The lower edge of a robot's curved ABS door has to be joined to the arm that turns it. Take the arm's upper face as zero height, and the door's upright axis as the centre.

- Arm: a 20 mm wide arc at radius 205 mm, reaching 38 degrees to each side. It has 4.5 mm holes at -30, 0 and 30 degrees, and its screws come from below.
- Door: 3 mm thick, lower edge at 3 mm. Its inside radius is 218 mm there and 217.4 at 18 mm. No screw may show on its face.
- Inside radius 190 mm lies a shelf, from 7 mm up. Above 10 mm stands a tub, whose wall stays within 202 mm and whose rim, 77 mm up, reaches 208 mm.
- The door must come off and go back on for repairs.
- The drive can push with 12 N at the door's edge.
- 200 a year, indoors.

No screw may show, so the rail is bonded to the door and screwed to the arm. It follows two curves, and 200 a year pays for no mould, so I sinter it in PA12.

The section is an angle. A 6 mm thick flange lies on the arm from radius 197 outward. A 2.5 mm lip rises to 18 mm against the door, whose slight taper it follows, with 0.15 mm for adhesive. The rail spans the arm's full 76 degrees, so the bond is about 290 mm long. The drive's 12 N hardly loads it; heat does more, because nylon and ABS grow differently, and that needs a test.

Threads in nylon would wear with repairs. Three brass M4 inserts take the screws instead. Each has an 8 mm head sunk flush in the underside, so the arm clamps on brass and the screw cannot jack the insert out.

The part in build123d (millimetres):

```python
"""Lower door rail. The arm's upper face, the brief's zero height, lies at z = 458 here; the door's axis is the z axis, and the front is toward -y."""

import math
from build123d import *

CUT = Mode.SUBTRACT
UP = (0, 0, 1)
LEFT = (-1, 0, 0)
RIGHT = (1, 0, 0)
INSERT_HOLE = 5.6
INSERT_HEAD = (8, 1)
WALL = 3
BOND = 0.15
BAY_DECK_Z = 428
ALLOY_T = 5
BAY_DECK_TOP = BAY_DECK_Z + ALLOY_T
DOOR_ARC = [(221, 461), (204, 680), (180, 840)]
PIVOT = (12, 13)
HUB_FLANGE = (48, 4, 9)
ARM_T = 3
ARM_RS = {"lower": 205, "upper": 165}
ARM_HALF = 38
ARM_SCREWS = (-30, 0, 30)
RAIL_T = 6
LOW_HUB_Z = BAY_DECK_TOP + PIVOT[1]
LOW_ARM_Z = LOW_HUB_Z + HUB_FLANGE[2]


def at(x, y, z, way=UP, turn=0):
    """A place whose z axis points along way, turned about it."""
    across = (0, 1, 0) if way in (LEFT, RIGHT) else (1, 0, 0)
    return Location(Plane((x, y, z), across, way)) * Rot(0, 0, turn)


def round_axis(r, angle):
    """A point at an angle from the front, toward +x."""
    return (r * math.sin(math.radians(angle)), -r * math.cos(math.radians(angle)))


def holes(d, spots=((0, 0),), plane=Plane.XY):
    with BuildSketch(plane) as sketch:
        with Locations(*spots):
            Circle(d / 2)
    return sketch.sketch


def polygon(points, plane=Plane.XY):
    with BuildSketch(plane) as sketch:
        with BuildLine():
            Polyline(*points, close=True)
        make_face()
    return sketch.sketch


def insert_seats(places, depth):
    """Holes for the inserts, whose heads lie flush; z points out of the piece."""
    seat = stack((INSERT_HOLE, -depth, 0), (INSERT_HEAD[0] + 0.4, -INSERT_HEAD[1], 1))
    return [place * seat for place in places]


def door_radius(z):
    arc = Edge.make_three_point_arc(*DOOR_ARC)
    return arc.arc_center.X + math.sqrt(arc.radius**2 - (z - arc.arc_center.Y) ** 2)


def rail_spots(which):
    return [round_axis(ARM_RS[which], a) for a in ARM_SCREWS]


def stack(*steps, bore=0):
    """Cylinders (diameter, from, to) on one axis."""
    with BuildPart() as part:
        for d, start, end in steps:
            extrude(holes(d, plane=Plane.XY.offset(start)), end - start)
        if bore:
            extrude(holes(bore), 200, both=True, mode=CUT)
    return part.part


def on(spots, z, way=UP):
    """Places on a level face."""
    return [at(x, y, z, way) for x, y in spots]


which = "lower"
z = LOW_ARM_Z + ARM_T
way = 1

inner, flange, lip = ARM_RS[which] - 8, z + way * RAIL_T, z + way * 18
back = [(door_radius(h) - WALL - BOND, h) for h in (z, flange, lip)]
with BuildPart() as part:
    section = polygon([(inner, z), *back, (back[2][0] - 2.5, lip), (back[1][0] - 2.5, flange), (inner, flange)], Plane.XZ.rotated((0, 0, -90 - ARM_HALF)))
    revolve(section, Axis.Z, 2 * ARM_HALF)
    add(insert_seats(on(rail_spots(which), z, (0, 0, -way)), RAIL_T), mode=CUT)

result = part.part
```
